- A swinging gate that shuts a model ship into the channel of a robot boat. Open, it guides the next ship in.
- Datum: pivot axis at x = 0, y = 0; z = 0 at the servo horn's lower face. Shut, it points along +x; the ship is on the +y side. In mm.
- Horn: 2.4 holes 14 to either side; centre screw, head 5.7, driven from below.
- Channel: x 43 to 167. Hull edges at z -39 end at x 26 and begin again at x 184.
- A second gate's bar closes behind, front face at y 2.6, from x 67 on, lower edge at z -20. Its heel starts at x 178, with a block down to z -12.
- Foam leaves a radius of 35 round the pivot. Its bow starts at y 19, with the inner side at x 18, and tapers to x 43 at y 89.
- A film strip, 142 x 16 x 0.5, is bonded below, from x 32.
- Servo: 0.54 N m rated, 1.6 N m stalled. No other bearing.
- Wet. One a year.

Hub, bar and guide ramp in one light piece, made once, suit sintered PA12. Its thin walls are 2.4 mm.

The heel is 64 mm wide and stays inside the 35 mm radius. A 12 mm thick ledge at its top takes the horn's screws, and a 6.4 mm bore lets the centre screw and its key in from below.

The bar's back face is at y = -0.6, 3.2 mm ahead of the second gate. It reaches 217 mm, so it overlaps the far heel. The servo alone carries it and it may droop, so past x = 174 its lower edge steps up 7 mm. That leaves 9 mm over the far hull edge, while 2 degrees of droop takes 7.6 mm.

A flat rib behind the bar stiffens it. Its top is at z = -34.6, so it passes 14.6 mm under the second gate's bar. Near the heel the rib widens into a ramp, which leads a ship in when the gate is open.

A stalled servo presses 1.6 / 0.217 = 7.4 N at the tip. The weakest section is at a 3 mm hole 36 mm back: 266 N mm on 7.6 mm³, 35 MPa, below the nylon's strength of about 45.

The model, in CadQuery:

```python
"""Right gate."""

import cadquery as cq

SMALL_PILOT = 1.7
HORN_HOLE = 14
GATE_T = 2.4
HEEL_W = 64
HEEL_H = 37
HEEL_T = 10
LEDGE_H = 12
RIGHT_REACH = 217
BAR_SETBACK = 2
RIB_REACH, RIB_T, RAMP_REACH, RAMP_L = 12, 2.4, 32, 64  # a rib behind the bar; with the gate open, its ramp hands a ship over to the taper of the foam bow
GATE_LIP_XS, TIP_LIFT = (32, 174), 7  # the film strip ends short of both hull edges, and the bar's tip steps up over the far one


def gate_heel(gate):
    """The ledge that the horn is screwed to, with a way up to the horn's screw."""
    ledge = cq.Workplane("XY").rect(HEEL_W, HEEL_T).extrude(-LEDGE_H)
    return (
        gate.union(ledge)
        .faces(">Z").workplane(origin=(0, 0, 0))
        .hole(6.4, HEEL_H)
        .pushPoints([(-HORN_HOLE, 0), (HORN_HOLE, 0)])
        .hole(SMALL_PILOT, 9)
    )


def gate_rib(face, length, z):
    outline = [(-12, face), (length, face), (length, face + GATE_T), (RAMP_L, RIB_REACH), (0, RAMP_REACH), (-4, RAMP_REACH - 1)]
    return cq.Workplane("XY", origin=(0, 0, z)).polyline(outline).close().extrude(RIB_T)


def make_right_gate():
    heel, step, tip = HEEL_W / 2, GATE_LIP_XS[1], RIGHT_REACH
    bar_face = BAR_SETBACK - HEEL_T / 2
    plate = (
        cq.Workplane("XY")
        .box(HEEL_W, GATE_T, HEEL_H, centered=(True, False, False))
        .translate((0, -HEEL_T / 2, -HEEL_H))
    )
    bar = (
        cq.Workplane("XZ", origin=(0, bar_face, 0))
        .polyline([(heel, -HEEL_H), (step, -HEEL_H), (step + TIP_LIFT, TIP_LIFT - HEEL_H), (tip, TIP_LIFT - HEEL_H), (tip, -17), (tip - 12, -17), (tip - 12, -20),
                   (heel + 16, -14), (heel + 12, -6), (heel, -6)])
        .close()
        .moveTo(tip - 36, -24.5)
        .circle(1.5)
        .extrude(-GATE_T)
    )
    cheeks = (
        cq.Workplane("XY")
        .pushPoints([(-heel + GATE_T / 2, 0), (heel - GATE_T / 2, 0)])
        .rect(GATE_T, HEEL_T)
        .extrude(-HEEL_H)
    )
    gate = plate.union(bar).union(cheeks).union(gate_rib(bar_face, step, -HEEL_H))
    return gate_heel(gate)


result = make_right_gate()
```
